In our three-stage gearbox this shaft takes torque from the second wheel and drives the output wheel, 16 teeth to 50. Measure everything forward from the rear casting face.

The front casting face is at 48.4 mm. Each face has a 1 mm thrust washer and, 0.3 mm below it, a 10 x 14 x 10 mm needle cup in a seat 10.6 mm deep. Allow 0.4 mm of end play in total.

The second wheel has a 14 mm bore and a 5 x 5 x 12 mm key, and lies from 16.2 to 28.2 mm. The output wheel is a spur gear of module 1.25, shift -0.3, from 29.2 to 45.2 mm, 41.25 mm away. Up to 14.2 mm, another wheel's rim passes 7.5 mm from our axis.

At a jam the output tooth force is 1.8 kN and the front bearing carries 1.8 kN, at 156 rpm in oil. Yearly need: 10,000.

The teeth settle the material. At a jam the root sees about 1,804 / (16 × 1.25 × 0.3) = 300 MPa, so pinion and shaft are one piece of 16MnCr5. It is turned, milled, hobbed, case hardened and ground.

Sixteen teeth would be undercut without correction. A shift of +0.3 matches the wheel's -0.3 and keeps the centre distance. The pinion is 18 mm long and overlaps the wheel by 1 mm at each end.

Its root circle is 17.6 mm. The steps beside it are 14 and 13 mm, so the hob runs out freely and the second wheel presses against the pinion's end face.

Beside the passing rim the shaft is 13 mm thick, which leaves 1 mm of clearance. The same diameter gives the thrust shoulders, 46 mm apart.

The 10 mm journals have grinding reliefs of 9.6 mm. There the jam load bends the shaft to 1.8 kN × 6.5 mm / 87 mm³, about 135 MPa.

CAD program (CadQuery, mm):

```python
"""Second pinion shaft. z points forward from the rear thrust shoulder, which lies 1.2 mm in front of the rear casting face."""

import math
import cadquery as cq

PRESS = 0.03
SPAN = 46
BACKLASH = 0.06
FIRST_WHEEL_Z1 = 13
# second pinion
MODULE, TEETH, SHIFT = 1.25, 16, 0.3
PINION_Z0, PINION_Z1 = 27, 45
# second hub, DIN 6885 A key
HUB_BORE, HUB_Z = 14, 20.5
KEY, KEY_LENGTH, SHAFT_DEPTH = 5, 12, 3
BARREL_D = 13
JOURNAL_L = 11
CENTRE_DEPTH = 2.5
CENTRE_ANGLE = 60
HK1010_BORE = 10
EDGE = 0.4
RELIEF_W = 0.8
RELIEF_DEPTH = 0.2


def tan(degrees):
    return math.tan(math.radians(degrees))


def polar(r, angle):
    return r * math.cos(math.radians(angle)), r * math.sin(math.radians(angle))


pitch_r = MODULE * TEETH / 2
tip_r = pitch_r + MODULE * (1 + SHIFT)


def turned():
    """The stepped shaft with chamfered edges, grinding reliefs and centres."""
    start, end = -JOURNAL_L, SPAN + JOURNAL_L
    journal_r, barrel_r, seat_r = HK1010_BORE / 2, BARREL_D / 2, (HUB_BORE + PRESS) / 2
    centre_r = CENTRE_DEPTH * tan(CENTRE_ANGLE / 2)
    return (
        cq.Workplane("XZ")
        .polyline([
            (0, start + CENTRE_DEPTH),
            (centre_r, start),
            # first journal
            (journal_r - EDGE, start),
            (journal_r, start + EDGE),
            (journal_r, -RELIEF_W),
            (journal_r - RELIEF_DEPTH, -RELIEF_W),
            (journal_r - RELIEF_DEPTH, 0),
            # barrel
            (barrel_r - EDGE, 0),
            (barrel_r, EDGE),
            (barrel_r, FIRST_WHEEL_Z1),
            # hub seat
            (seat_r, FIRST_WHEEL_Z1 + seat_r - barrel_r),
            (seat_r, PINION_Z0 - RELIEF_W),
            (seat_r - RELIEF_DEPTH, PINION_Z0 - RELIEF_W),
            (seat_r - RELIEF_DEPTH, PINION_Z0),
            # pinion
            (tip_r - EDGE, PINION_Z0),
            (tip_r, PINION_Z0 + EDGE),
            (tip_r, PINION_Z1 - EDGE),
            (tip_r - EDGE, PINION_Z1),
            # barrel
            (barrel_r, PINION_Z1),
            (barrel_r, SPAN - EDGE),
            (barrel_r - EDGE, SPAN),
            # second journal
            (journal_r - RELIEF_DEPTH, SPAN),
            (journal_r - RELIEF_DEPTH, SPAN + RELIEF_W),
            (journal_r, SPAN + RELIEF_W),
            (journal_r, end - EDGE),
            (journal_r - EDGE, end),
            (centre_r, end),
            (0, end - CENTRE_DEPTH),
        ])
        .close()
        .revolve(360, (0, 0, 0), (0, 1, 0))
    )


def tooth_gap():
    """The room between two involute teeth; a tooth is centred on +x."""
    slope = tan(20)
    base, root, top = pitch_r / math.hypot(1, slope), pitch_r - MODULE * (1.25 - SHIFT), tip_r + MODULE / 10
    involute = lambda t: t - math.atan(t)
    half_tooth = (math.pi / 2 + 2 * SHIFT * tan(20)) / TEETH - BACKLASH / (2 * pitch_r) + involute(slope)
    half_gap = lambda at: 180 / TEETH - math.degrees(half_tooth - involute(math.sqrt(max((at / base) ** 2 - 1, 0))))
    foot = root + MODULE / 4
    flanks = [[polar(at, 180 / TEETH + side * half_gap(at)) for at in (foot + (top - foot) * k / 5 for k in range(6))] for side in (-1, 1)]
    return (
        cq.Workplane("XY", origin=(0, 0, PINION_Z0))
        .spline(flanks[0])
        .threePointArc(polar(top, 180 / TEETH), flanks[1][-1])
        .spline(flanks[1][::-1])
        .threePointArc(polar(root, 180 / TEETH), flanks[0][0])
        .wire()
        .extrude(PINION_Z1 - PINION_Z0)
    )


# The floor of the shaft's keyway, facing +x, with its length along the shaft
key_seat = cq.Plane(origin=(HUB_BORE / 2 - SHAFT_DEPTH, 0, HUB_Z), xDir=(0, 0, 1), normal=(1, 0, 0))

part = turned().cut(cq.Workplane(key_seat).slot2D(KEY_LENGTH, KEY).extrude(KEY))

gap = tooth_gap()
for k in range(TEETH):
    part = part.cut(gap.rotate((0, 0, 0), (0, 0, 1), 360 * k / TEETH))

result = part
```
